This axle joins a gear motor to a driven wheel and carries the wheel's weight, so that the gearbox doesn't.

Positions are along z, with zero at the outer face of the base's wall and outward positive:

- Gear motor: hollow shaft with a 10 mm D bore, its flat 4.03 mm from the centre, usable from -70 to -41.
- Two 6001 bearings, 12 mm bore: -36 to -28 and -10 to -2. The outer ring of the second is stopped on its outward side.
- Wheel: 12.1 mm bore from -2 to 66, with a flat 4.15 mm from the centre from 15 onward. It is nylon.
- Wheel nut: M8, pressing on the wheel at 66, with thread available to 83.

Worst load is 170 N at z = 44, with 7 N m of torque in both directions. Wet floors are possible. 60 a year.

Bending is greatest at the outer bearing: 170 N x 50 mm = 8.5 N m, and on 12 mm that is 50 MPa. Stainless 303 takes this easily, doesn't rust on wet floors and turns well.

Between the bearings the shaft swells to 15 mm. That collar rests against the outer bearing and keeps the axle from being pulled out. It stops 2 mm short of the inner bearing, so the two aren't forced against each other. The seats are 12.01 mm for a light press.

Torque passes through milled flats 4 mm over the axis, one at the motor end and one in the wheel. The wheel's flat is 51 mm long because nylon is soft: at 7 N m the edge pressure is about 22 MPa.

The M8 thread starts from a relief 6.3 mm across. Its shoulder is at 65 mm, 1 mm inside the nut's seat, so the nut clamps the wheel and not the shoulder.

The model, in build123d:

```python
"""Axle."""

from build123d import *

K5 = 0.01


def both(size):
    return (-size, size)


AXLE_D, AXLE_COLLAR_D, AXLE_SEAT_D, AXLE_TAIL_D, AXLE_THREAD = 12, 15, 11.8, 9.95, 8
AXLE_Z = (-70, -36, -26, -10, -2, 65, 80)            # tail, bearing, collar, bearing, wheel, thread, end
AXLE_FLATS = ((-70, -40, 4), (14, 65, 4))            # from, to, height over the axis
CUT = Mode.SUBTRACT


def outline(points):
    face = Face(Wire.make_polygon(points))
    return face if face.normal_at().Z > 0 else Face(Wire.make_polygon(points[::-1]))


def block(x, y, z, mode=Mode.ADD):
    with Locations((min(x), min(y), min(z))):
        Box(*(abs(b - a) for a, b in (x, y, z)), align=Align.MIN, mode=mode)


def turned(profile, mode=Mode.ADD):
    """Revolves a profile of (diameter, z) about z."""
    revolve(outline([(d / 2, z) for d, z in profile]).moved(Plane.XZ.location), Axis.Z, mode=mode)


def stepped(diameters, places, lead=0.5):
    """A shaft's profile: a diameter between each two places, with a lead-in where it steps up."""
    points, around = [(0, places[0])], (0, *diameters, 0)
    for before, d, after, start, end in zip(around, diameters, around[2:], places, places[1:]):
        rise, fall = min(lead, (d - before) / 2), min(lead, (d - after) / 2)
        points += [(d - 2 * rise, start), (d, start + lead)] if rise > 0 else [(d, start)]
        points += [(d, end - lead), (d - 2 * fall, end)] if fall > 0 else [(d, end)]
    return list(dict.fromkeys((round(d, 3), z) for d, z in [*points, (0, places[-1])]))


AXLE_RELIEF = (6.3, 3)                               # behind the M8 thread: diameter, width
AXLE_PROFILE = stepped((AXLE_TAIL_D, AXLE_D + K5, AXLE_COLLAR_D, AXLE_D + K5, AXLE_SEAT_D, AXLE_THREAD), AXLE_Z)

with BuildPart() as axle:
    turned(AXLE_PROFILE)
    root, start, end = AXLE_RELIEF[0], AXLE_Z[5], AXLE_Z[5] + AXLE_RELIEF[1]
    turned([(root, start), (AXLE_D, start), (AXLE_D, end), (root, end)], CUT)
    for start, end, height in AXLE_FLATS:
        block(both(AXLE_D), (height, AXLE_D), (start, end), CUT)

result = axle.part
```
